Fingers close a small machine vice on an engraver's bed by this grip, which passes up to 1 N m to the vice's M8 screw. It fits a round stub on the screw's end, 6 mm across and 11 mm long, whose axis is 23 mm above the bed; with the jaws wide open, the root of the stub is 18 mm from the plane in which the machine's gantry travels past. Chips and dust fall on it, and the yearly need is 200.

The passing gantry sets the length. Of the 18 mm from the stub's root, the knob takes 16 mm and leaves 2 mm.

The diameter is 20 mm, so 1 N m takes 1,000 / 10 = 100 N at the rim, about the most that fingers can do. It also leaves 13 mm between the knob and the bed for a fingertip.

It is a plain cylinder turned from free-cutting steel and blackened, with 1 mm chamfers at both ends. The 6 mm bore is 12 mm deep for the 11 mm stub, so the outer end stays closed to chips.

One M4 set screw, 6 mm from the inner face, holds it. At 6 mm long it ends 1 mm below the surface. At full torque it must hold 1,000 / 3 = 333 N at the stub's surface by its bite alone, which is to be tested.

The part in FreeCAD (millimetres):

```python
"""Vice knob, drawn standing on end: its inner face, at the stub's root, is z = 0, and z runs outward along the stub, which lies level on the machine."""

import FreeCAD as App
import Part
from FreeCAD import Vector

SPIGOT_D = 6
VICE_STUB_L = 12
VICE_KNOB_D, VICE_KNOB_L, VICE_KNOB_SCREW = 20, 16, 6  # set screws go in with medium threadlocker
X = Vector(1, 0, 0)
Z = Vector(0, 0, 1)


def hole(body, origin, direction, d, depth, lead_in=0):
    body = body.cut(Part.makeCylinder(d / 2, depth, origin, direction))
    if lead_in:
        body = body.cut(Part.makeCone(d / 2 + lead_in, d / 2, lead_in, origin, direction))
    return body


body = Part.makeCylinder(VICE_KNOB_D / 2, VICE_KNOB_L)
body = body.makeChamfer(1, [e for e in body.Edges if isinstance(e.Curve, Part.Circle)])
body = hole(body, Vector(0, 0, 0), Z, SPIGOT_D, VICE_STUB_L, 0.2)
# From the axis out through the side
body = hole(body, Vector(0, 0, VICE_KNOB_SCREW), X, 4, VICE_KNOB_D / 2 + 1)

result = body
Part.show(result)
```
